This plate carries a drone's rotor arm on the outboard end of a hollow corner block.
- Axes: x along the block, y up, outboard is -z.
- The block's recess has its floor at z = -66 and the outline (0,-48) (66,-62) (156,-62) (193,-39) (193,7) (174,58) (162,83) (138,88) (75,72) (0,72), 9 mm corners, inset by 2.4 mm. M5 threads at (9,-32) (9,56) (72,63) (148,75) (184,-20) (146,-53) (70,-53).
- The arm's seat is centred at (108,0,-85). The arm points outboard, swept 13.5 degrees toward +x and rising 4.
- The arm ends in a 76 mm square flange with a 53.8 mm pilot, 3 mm long, and four M6 threads on a 58 mm square. 
- Wires pass through the middle.
- Lift: 440 N, 838 mm out.
- Rain and dust. 240 a year.

Lift bends the seat with 440 x 0.838 = 369 N m. Across the 58 mm square, each of the two lower screws pulls with 369 / (2 x 0.058) = 3.2 kN. The arm's two angles need a solid wedge, and a separate wedge would add a joint in this load path. So plate and wedge are milled as one from 7075-T6, with the seat cut on an angle plate.

The let-in plate is 5 mm thick and 0.2 mm smaller all round than its recess. The wedge is 82 mm square, so the whole flange bears on it, and at its centre the seat stands 19 mm above the recess floor. The M6 screws enter from behind. Their 11 mm counterbores follow the arm's angle and leave 6.5 mm under every head, so one screw length fits all four. A 54 mm bore takes the pilot and passes the wires.

CAD program (build123d, mm):

```python
"""Arm plate CW."""

from build123d import *

CORNERS = [(1, -1), (-1, -1), (-1, 1), (1, 1)]
ROOT_X, ROOT_Y, ROOT_Z = 386, 520, 260  # middle of an arm's seat
SWEEP = 13.5
DIHEDRAL = 4
BEAM_X = 301
BEAM_HALF = 412
SHELL_PROFILE = [(0, -48), (66, -62), (156, -62), (193, -39), (193, 7), (174, 58), (162, 83), (138, 88), (75, 72), (0, 72)]
SHELL_R = 9
SHELL_SEAT = 66
SHELL_RIM = 2.4
RIBS = [((0, -32), (9, -32)), ((0, 56), (9, 56)), ((72, 72), (72, 63)), ((150, 85), (148, 75)), ((193, -20), (184, -20)),
        ((146, -62), (146, -53)), ((70, -62), (70, -53))]  # screw ribs, wall to screw
PORTS = [tip for _, tip in RIBS]
AXIS_X = ROOT_Y - BEAM_HALF  # middle of the arm's seat, along the block
PLATE_T, PLATE_GAP = 5, 0.2
FLANGE_R = 9
SEAT_BORE = 54
SEAT_W = 82
FLANGE_SCREWS = [(y, z) for y in (-29, 29) for z in (-29, 29)]
CLEAR = {3: 3.4, 4: 4.5, 5: 5.5, 6: 6.6, 8: 8.5}
UP = (Align.CENTER, Align.CENTER, Align.MIN)
CUT = Mode.SUBTRACT
X = Vector(1, 0, 0)
Y = Vector(0, 1, 0)


def hand(k):
    """1 where the rotor turns clockwise seen from above."""
    return -CORNERS[k][0] * CORNERS[k][1]


def shell_at(k):
    sx, sy = CORNERS[k]
    return Plane((sx * BEAM_X, sy * BEAM_HALF, ROOT_Z), x_dir=sy * Y, z_dir=sy * X).location


def arm_at(k):
    sx, sy = CORNERS[k]
    return Pos(sx * ROOT_X, sy * ROOT_Y, ROOT_Z) * Rot(0, 0, 90 - 90 * sx + sx * sy * SWEEP) * Rot(0, -DIHEDRAL, 0)


def seat_plane(k):
    """An arm's seat in its corner shell's frame, z along the arm."""
    return Plane(shell_at(k).inverse() * arm_at(k) * Plane.YZ.location)


def facing(point, out):
    """A place at the point, its z along the given direction."""
    return Plane(point, z_dir=out).location


def rod(point, along, d, length, mode=Mode.ADD):
    with Locations(facing(point, along)):
        Cylinder(d / 2, length, align=UP, mode=mode)


def bore(point, along, d, length):
    rod(point, along, d, length, CUT)


def slab(sketch, start, end, plane=Plane.XY, mode=Mode.ADD):
    extrude(plane.offset(start) * sketch, end - start, dir=plane.z_dir, mode=mode)


def outline(points, r=0, inset=0):
    """A polygon with round corners."""
    if sum(a[0] * b[1] - a[1] * b[0] for a, b in zip(points, points[1:] + points[:1])) < 0:
        points = points[::-1]
    with BuildSketch() as s:
        Polygon(*points, align=None)
        if r:
            fillet(s.vertices(), r)
        if inset:
            offset(amount=-inset)
    return s.sketch


def oblong(xs, ys, r):
    with BuildSketch() as s:
        with Locations((sum(xs) / 2, sum(ys) / 2)):
            RectangleRounded(abs(xs[1] - xs[0]), abs(ys[1] - ys[0]), r)
    return s.sketch


def plate_sketch():
    with BuildSketch() as s:
        add(outline(SHELL_PROFILE, SHELL_R, SHELL_RIM + PLATE_GAP))
        with Locations(*PORTS):
            Circle(CLEAR[5] / 2, mode=CUT)
    return s.sketch


SEAT_GRIP = 6.5  # metal under the heads of the arm's screws
k = 0

end, seat = -hand(k), seat_plane(k)
with BuildPart() as wedge:
    slab(oblong((AXIS_X - SEAT_W / 2 - 2, AXIS_X + SEAT_W / 2 - 2), (-SEAT_W / 2, SEAT_W / 2), FLANGE_R), end * SHELL_SEAT, end * 105)
    split(bisect_by=seat, keep=Keep.BOTTOM)
with BuildPart() as p:
    slab(plate_sketch(), end * SHELL_SEAT, end * (SHELL_SEAT + PLATE_T))
    add(wedge.part)
    bore(seat.origin, -seat.z_dir, SEAT_BORE, 40)
    for spot in FLANGE_SCREWS:
        bore(seat.from_local_coords(spot), -seat.z_dir, CLEAR[6], 40)
        bore(seat.from_local_coords((*spot, -SEAT_GRIP)), -seat.z_dir, 11, 40)

result = p.part
```
